A bench-mounted robot arm stands on a round tube. This part joins that tube to a flat base plate. Heights are from the plate's top, positions from the arm's vertical axis.

- Plate: 214 mm square; four M8 threads on a 150 mm square; two 6 mm dowels standing 8 mm proud at (81, 45) and (−81, −45).
- Tube: 160 mm inside, 170 mm outside, lower end at 43 mm. Its countersunk M5 holes lie in two rows of six, at 55 mm, with one hole square to the −y side, and, half a step round, at 72 mm.
- A cable loop hangs inside: keep 140 mm clear right through.
- Loads: 157 N m tipping, 100 N m about the vertical, 320 N down.
- The M8 screws, with 16 mm washers, go in from above.
- The heads of the bench screws stand round it: stay within 188 mm square.
- Indoor use; 50 a year.

The foot has to centre the tube, carry tipping into four screws and stay open in the middle. I mill it from 6061-T6 in two set-ups and drill the radial holes in a jig.

A flange 184 mm square and 12 mm thick takes the M8 screws. The arm tips every way as it turns; along a diagonal one screw takes the most, 157 / 0.212 = 741 N. Above it a 170 mm neck continues the tube's outside and gives it a shoulder at 43 mm. A 6 mm fillet joins neck and flange and ends short of the washers.

The spigot is 159.92 mm across, 0.08 mm under the tube's bore, and 37 mm long, so it covers both screw rows. The through bore is 144 mm. That leaves a wall of 8 mm, or 1.6 diameters of M5 thread. Twelve screws share the twist at 100 / (0.08 × 12) = 104 N each.

The dowel holes are reamed 6.02 mm and 9 mm deep, so the foot slips on and off the pins.

The part in build123d (millimetres):

```python
"""Base foot. z = 0 lies on the plate's underside, so heights here are 14 more than from the plate's top."""

import math
from collections import namedtuple
from functools import cache
from build123d import *

class Sizes:
    """A list of named sizes."""

    def __init__(self, **given):
        vars(self).update(given)


LEAD_IN = 0.5  # chamfer on bores and spigots
FIT = 0.04  # clearance of the spigot in the tube, on each side
PITCH = {2: 0.4, 2.5: 0.45, 3: 0.5, 4: 0.7, 5: 0.8, 6: 1, 8: 1.25}
CLEAR = {2: 2.4, 2.5: 2.9, 3: 3.4, 4: 4.5, 5: 5.5, 6: 6.6, 8: 9}
SUNK_HEAD = 2.24  # ISO 10642: head across, in thread diameters
SUNK_BELOW = 0.3  # a countersunk head lies this far under a round wall
PLATE = Sizes(width=214, thick=14, clip=15, bench_holes=(25, 99), bolts=150, dowels=(81, 45), dowel=6, bench_dowels=160)
FOOT = Sizes(width=184, top=26, clip=7, fillet=6, neck_top=57, spigot_top=94, bore=144)
BASE = Sizes(d=170, bore=160, tube_top=200, rim=202, top=216, top_d=113, skirt_end=148, deck=171,
             lower_rows=((69, 0), (86, 30)), upper_rows=((156, 0), (190, 30)), screw=5, screw_length=12)  # rows of six: height, first angle
Holes = namedtuple("Holes", "kind d depth places")


def pilot_depth(holes):
    return holes.depth + 4 * PITCH[holes.d]


def drill(*sets):
    """Cuts these holes in the piece that is being built."""
    for h in sets:
        r = h.d / 2
        if h.kind == "tap":
            core = r - PITCH[h.d] / 2
            outline = [(r, 0), (r, -h.depth), (core, -h.depth), (core, -pilot_depth(h)), (0, -pilot_depth(h))]
        elif h.kind == "sink":
            mouth, r = SUNK_HEAD * r + SUNK_BELOW, CLEAR[h.d] / 2
            outline = [(mouth, 0), (r, r - mouth), (r, -h.depth), (0, -h.depth)]
        elif h.kind == "seat":
            outline = [(r + LEAD_IN, 0), (r, -LEAD_IN), (r, -h.depth), (0, -h.depth)]
        else:
            outline = [(r, 0), (r, -h.depth), (0, -h.depth)]
        cutter = Solid.revolve(Face(Wire.make_polygon([(x, 0, z) for x, z in [(0, 0), *outline]])), 360, Axis.Z)
        add([place * cutter for place in h.places], mode=Mode.SUBTRACT)


def level(z, up=1):
    """A face at that height which looks up or down."""
    return Pos(0, 0, z) * Rot(0, 0 if up > 0 else 180, 0)


def corners_of(face, x, y):
    return [face * Pos(i * x, k * y) for i, k in ((1, 1), (-1, 1), (-1, -1), (1, -1))]


def rows_of(d, rows, origin=0):
    """Radial places in rows of six round z; angles count from -Y."""
    return [Pos(0, 0, z - origin) * Rot(0, 0, first + 60 * k) * Pos(0, -d / 2, 0) * Rot(90, 0, 0) for z, first in rows for k in range(6)]


def chamfered(points):
    """A turned outline (r, z); a third number breaks that corner."""
    out = []
    for k, (r, z, *size) in enumerate(points):
        for other in (points[k - 1], points[(k + 1) % len(points)]) if size else ():
            run = math.dist((r, z), other[:2])
            out.append((r + (other[0] - r) * size[0] / run, z + (other[1] - z) * size[0] / run))
        out += [] if size else [(r, z)]
    return out


def foot_holes():
    return [Holes("drill", CLEAR[8], FOOT.top - PLATE.thick, corners_of(level(PLATE.thick, -1), PLATE.bolts / 2, PLATE.bolts / 2)),
            Holes("ream", PLATE.dowel + FIT / 2, 9, corners_of(level(PLATE.thick, -1), *PLATE.dowels)[1::2])]


def foot_radial_holes():
    return [Holes("tap through", BASE.screw, (BASE.bore - FOOT.bore) / 2 + 0.5, rows_of(BASE.bore, BASE.lower_rows))]


@cache
def make_base_foot():
    spigot = (BASE.bore - 2 * FIT) / 2
    with BuildPart() as foot:
        with BuildSketch(Plane.XY.offset(PLATE.thick)) as outline:
            Rectangle(FOOT.width, FOOT.width)
            chamfer(outline.vertices(), FOOT.clip)
            fillet(outline.vertices(), FOOT.clip)
        extrude(amount=FOOT.top - PLATE.thick)
        with BuildSketch(Plane.XZ):
            Polygon(*chamfered([(0, FOOT.top), (BASE.d / 2, FOOT.top), (BASE.d / 2, FOOT.neck_top), (spigot, FOOT.neck_top),
                                (spigot, FOOT.spigot_top, LEAD_IN), (0, FOOT.spigot_top)]), align=None)
        revolve(axis=Axis.Z)
        fillet([e for e in foot.edges().filter_by(GeomType.CIRCLE) if abs(e.radius - BASE.d / 2) < 0.01 and abs(e.center().Z - FOOT.top) < 0.01], FOOT.fillet)
        Hole(FOOT.bore / 2)  # room for the cable loop
        drill(*foot_holes(), *foot_radial_holes())
    return foot.part


result = make_base_foot()
```
